Grease pumped into this cylinder pushes the front wheel of a crawler track forward and so tightens the chain. Datum: its rear face, z forward along the axis.

- Ram: 63 mm, 125 mm long. A plate on its front shoulder stands at z = 195 in mid position and moves 35 mm each way. At the rear end this part stops it, at z = 160.
- The rear face rests on a spherical washer, 31 mm bore and 56 outside. The washer stack is 19 mm high, with a 25 mm wall behind it that has a 31 mm hole.
- Two M10 shoulder screws come through that wall, 36 mm above and below the axis.
- A grease valve, M14 x 1.5 with a 22 mm sealing washer, must point outboard at z = 18.
- Ram seal: groove 78 x 10. Guide ring: 66 x 15. Wiper: 71 x 5.
- Pressure up to 340 bar. Mud outside.
- The beam round it is 208 mm wide inside.
- 240 a year.

The piece is round but for its side holes, so I turn it from C45 bar, 95 mm across. The weakest ring is at the seal's groove, where 8.5 mm of wall is left. At 340 bar it sees 34 x (95² + 78²) / (95² - 78²) = 175 MPa, and C45 yields above 300.

The bore is 63.2 mm and 128 deep. With the ram fully in, 3 mm remains behind it; fully out, its end is still 12 mm behind the guide ring. From the mouth come wiper, seal, then guide ring, so the guide runs in grease.

The closed end is 32 mm thick. That leaves solid metal for the valve's thread and the screw holes, and an offset hole leads the grease from valve to bore. A 3 mm deep spot face seats the sealing washer. A 30 mm spigot, 30 long, passes the spherical washers and keeps the barrel centred in the wall.

The part in CadQuery (millimetres):

```python
"""Grease barrel."""

import math
import cadquery as cq


def tan(degrees):
    return math.tan(math.radians(degrees))


UP = (0, 0, 1)
DOWN = (0, 0, -1)
ASTERN = (-1, 0, 0)
SIDES = -1, 1
BARREL_D, BARREL_L, BARREL_BORE, BARREL_BORE_L, BARREL_SPIGOT, BARREL_SPIGOT_L = 95, 160, 63.2, 128, 30, 30
BARREL_BOLT_Y = 36
VALVE_Z = 18
WIPER, ROD_SEAL, GUIDE_RING = (71, 5, 3), (78, 10, 13), (66, 15, 28)  # grooves: diameter, width, from the mouth


def tap_drill(d, pitch):
    return round(d - pitch + 0.01, 1)


def drill(at, along, d, depth, pitch=0, thread=0, flat=False):
    r = (tap_drill(d, pitch) if pitch and thread < depth else d) / 2
    step = [(d / 2, thread), (r, thread)] if r < d / 2 else []
    tip = depth + (0 if flat else r / tan(59))
    tool = (
        cq.Workplane("XZ")
        .polyline([(0, -0.001), (d / 2, -0.001), *step, (r, depth), (0, tip)])
        .close()
        .revolve(360, (0, 0, 0), (0, 1, 0))
    )
    place = cq.Plane(origin=at, normal=along)
    return cq.Workplane(obj=tool.val().moved(place.location))


BARREL_BOLTS = [(0, way * BARREL_BOLT_Y) for way in SIDES]
VALVE_SEAT = BARREL_D / 2 - 3
BARREL_HOLES = [
    drill((BARREL_D / 2, 0, VALVE_Z), ASTERN, 24, 3, flat=True),
    drill((VALVE_SEAT, 0, VALVE_Z), ASTERN, 14, 22, 1.5, 17),
    drill((VALVE_SEAT - 22, 0, VALVE_Z), ASTERN, 8, 16),
    drill((8, 0, BARREL_L - BARREL_BORE_L), DOWN, 14, 16),
    *(drill((x, y, 0), UP, 10, 24, 1.5, 18) for x, y in BARREL_BOLTS),
]

spigot = cq.Workplane("XY").circle(BARREL_SPIGOT / 2).extrude(-BARREL_SPIGOT_L).faces("<Z").edges().chamfer(1.5)

piece = (
    cq.Workplane("XY")
    .circle(BARREL_D / 2)
    .extrude(BARREL_L)
    .faces("<Z").edges().chamfer(1)
    .faces(">Z").edges().chamfer(2)
    .faces(">Z").workplane().hole(BARREL_BORE, BARREL_BORE_L)
    .faces(">Z").edges(cq.selectors.RadiusNthSelector(0)).chamfer(1.5)
    .union(spigot)
)

for d, width, depth in (GUIDE_RING, ROD_SEAL, WIPER):
    piece = piece.cut(cq.Workplane("XY", origin=(0, 0, BARREL_L - depth - width)).circle(d / 2).extrude(width))

for hole in BARREL_HOLES:
    piece = piece.cut(hole)

result = piece
```
